A cargo quadcopter needs a weather cover over its electronics, 200 a year, in sun and light rain. Measure from the centre of the deck's top, y rearward. The deck is 232 x 302 mm, corners cut where |x| + |y| = 201. Four posts at y ±38 back the side walls, leaning in 3°, with M3 threads 22 and 31 mm up; on the left rear post, 6 mm metal spacers pass the wall. Arms of 30 mm tube leave along the diagonals, axes 26 mm up, and the cover must lift off over them. An upper plate, 6 mm inside the deck's outline and notched to pass the aerials' studs, has its top 48 mm up. The flight controller, 44 x 50 mm, reaches 75 mm. Two 8 mm battery leads leave rearward at x ±6.5, 6.4 mm up. Aerials with 6 mm studs sit square on the rear corner faces at (±61, 140), 9 mm up. The receiver's lead enters at (80, −31, 69) through a grommet for an 8 mm hole.

The cover carries only itself and the aerials, so a thin shell will do. At 200 a year one raised tool for vacuum forming suits it, and ASA stands up to sunlight. The wall is 1.8 mm. The 3° lean of the posts doubles as draft for the 55 mm skirt, and the domed crown leaves more than 10 mm over the flight controller.

Openings are routed after forming. The arches are 42 mm wide and open at the bottom, so the cover drops over the arms with 6 mm round each tube. A notch of 30 x 15 mm frees the battery leads. Formed walls vary, so the screw holes are 4 mm for M3, with room for rubber washers outside; on the left rear post they are 6.5 mm for the spacers. The rim stops 0.5 mm above the deck so that it never lifts the shell off its screws.

The part in build123d (millimetres):

```python
"""Canopy."""

import functools
import math
from build123d import *

ARM_Z = 405
ARM_ANGLES = (-135, -45, 45, 135)
DECK_Z = 379
BODY_X, BODY_Y, BODY_CORNER, BODY_R = 116, 151, 201, 10  # half width, half length, x + y along a corner face, corner radius
CLAMP_RS = (80, 131)
STANDOFF_D = 6
POST_Y = 38
POST_SCREW_ZS = (22, 31)
SKIRT_H, SKIRT_DRAFT, SHOULDER_R, CANOPY_WALL, ARCH_R = 55, 3, 6, 1.8, 21
HUMP = ((141, -1, 43, 47), (120, 10, 47, 66), (90, 22, 53, 92), (50, 33, 58, 103), (0, 38, 60, 105))  # y, height, half width at the ridge and at the foot
FLANK = ((0.13, 0.89), (0.34, 0.54), (0.63, 0.25))  # shares of the way from ridge to foot, and of the height
BONNET, BONNET_Z, BONNET_STEP = (87, 140.5, 75), 30, 1.2  # the raised oval lies within an ellipsoid of these half axes
RIM_GAP = 0.5
AERIAL_LEAD_AT, AERIAL_LEAD_WAY, AERIAL_LEAD_HOLE, CANOPY_HOLE = Vector(80.3, -31, 69), Vector(0.61, -0.07, 0.79).normalized(), 8, 4  # the hole passes the receiver's plug
LEAD_NOTCH_W, LEAD_NOTCH_H, LEAD_NOTCH_R = 30, 15, 8  # in the rear rim, over the battery leads
AERIAL_OFFSET = 56
AERIAL_Z = 9
AERIAL_HOLE = 6.4
UP = (Align.CENTER, Align.CENTER, Align.MIN)
SIDES = (1, -1)


def corners(x, y):
    return [(x, y), (-x, y), (-x, -y), (x, -y)]


def hole(at, along, d, depth, point=False):
    """A hole from a point along a direction, flat-bottomed or ending in the drill's point."""
    with Locations(Plane(at, z_dir=along)):
        Cylinder(d / 2, depth, align=UP, mode=Mode.SUBTRACT)
        if point:
            with Locations((0, 0, depth)):
                Cone(d / 2, 0, 0.3 * d, align=UP, mode=Mode.SUBTRACT)


def body_outline(inset=0):
    x, y, c = BODY_X - inset, BODY_Y - inset, BODY_CORNER - inset * math.sqrt(2)
    half = [(c - y, -y), (x, x - c), (x, c - x), (c - y, y)]
    with BuildSketch() as outline:
        Polygon(*half, *[(-u, -v) for u, v in half], align=None)
        fillet(outline.vertices(), BODY_R - inset)
    return outline.sketch


def aerial_seats():
    """On the canopy's outside, from the deck: z points out of the wall, and x down it."""
    reach = BODY_CORNER / math.sqrt(2) - AERIAL_Z * math.tan(math.radians(SKIRT_DRAFT))
    return [Plane(Rot(0, 0, angle) * Pos(reach, s * AERIAL_OFFSET, AERIAL_Z) * Rot(0, 90 - SKIRT_DRAFT, 0)) for angle, s in zip(ARM_ANGLES[2:], SIDES)]


def skirt_x(height, inside=False):
    """The canopy's side wall at a height over the deck."""
    return BODY_X - CANOPY_WALL * inside - height * math.tan(math.radians(SKIRT_DRAFT))


SKIRT_IN = (-math.cos(math.radians(SKIRT_DRAFT)), -math.sin(math.radians(SKIRT_DRAFT)))  # square to that wall, inward: x and height


def hump_section(y, height, ridge, foot, inset, lift):
    base = SKIRT_H - inset + lift
    ridge, foot, rise = ridge - inset / 2, foot - inset / 2, max(height, 0) + 1
    top = base + height
    flank = [(ridge + (foot - ridge) * across, top - rise * (1 - share)) for across, share in FLANK]
    right = [(ridge * 0.45, top - rise * 0.075), (ridge * 0.82, top - rise * 0.03), (ridge, top), *flank, (foot, top - rise - 0.2)]
    points = [(-x, z) for x, z in right[::-1]] + [(0, top - rise * 0.08)] + right
    with BuildSketch(Plane.XZ.offset(-y * (1 - 0.6 * inset / HUMP[0][0]))) as section:
        with BuildLine():
            Spline(*points, tangents=((1, rise / 150), (1, -rise / 150)))
            Polyline(points[-1], (foot, base - 8), (-foot, base - 8), points[0])
        make_face()
    return section.sketch


def hump(inset, lift=0):
    rows = [(-y, *rest) for y, *rest in HUMP] + list(HUMP[-2::-1])
    with BuildPart() as part:
        loft([hump_section(*row, inset, lift) for row in rows])
    return part.part


@functools.cache
def canopy_skin(inset=0):
    """The canopy as one solid; with inset = the wall, the room under it."""
    with BuildPart() as bonnet:
        a, b, c = (half - inset for half in BONNET)
        for rise in (0.28, 0.45, 0.62, 0.78, 0.9):
            with BuildSketch(Plane.XY.offset(BONNET_Z + c * rise)):
                Ellipse(a * math.sqrt(1 - rise ** 2), b * math.sqrt(1 - rise ** 2))
        loft()
        add(hump(inset, BONNET_STEP), mode=Mode.INTERSECT)
    with BuildPart() as skin:
        extrude(body_outline(inset), SKIRT_H - inset, taper=SKIRT_DRAFT)
        fillet(skin.faces().sort_by(Axis.Z)[-1].edges(), SHOULDER_R - inset)
        add(hump(inset))
        add(bonnet.part)
    return skin.part


def canopy_hole(side, y):
    """Wider at the left rear post, for the metal spacers."""
    return STANDOFF_D + 0.5 if side > 0 and y > 0 else CANOPY_HOLE


with BuildPart() as part:
    add(canopy_skin())
    add(canopy_skin(CANOPY_WALL), mode=Mode.SUBTRACT)
    Box(400, 400, 2 * RIM_GAP, mode=Mode.SUBTRACT)
    for angle in ARM_ANGLES:
        with BuildSketch(Plane.YZ.rotated((0, 0, angle)).offset(CLAMP_RS[1])):
            with Locations((0, ARM_Z - DECK_Z - ARCH_R)):
                SlotCenterToCenter(2 * ARCH_R, 2 * ARCH_R, rotation=90)
        extrude(amount=20, mode=Mode.SUBTRACT)
    with BuildSketch(Plane.XZ.offset(-BODY_Y)):
        RectangleRounded(LEAD_NOTCH_W, 2 * LEAD_NOTCH_H, LEAD_NOTCH_R)
    extrude(amount=5, both=True, mode=Mode.SUBTRACT)
    for seat in aerial_seats():
        hole(seat.offset(1).origin, -seat.z_dir, AERIAL_HOLE, 5)
    for side, y in corners(1, POST_Y):
        for z in POST_SCREW_ZS:
            way = Vector(side * SKIRT_IN[0], 0, SKIRT_IN[1])
            hole(Vector(side * skirt_x(z, True), y, z) - way * 4, way, canopy_hole(side, y), 6)
    hole(AERIAL_LEAD_AT + AERIAL_LEAD_WAY * 3, -AERIAL_LEAD_WAY, AERIAL_LEAD_HOLE, 8)

result = part.part
```
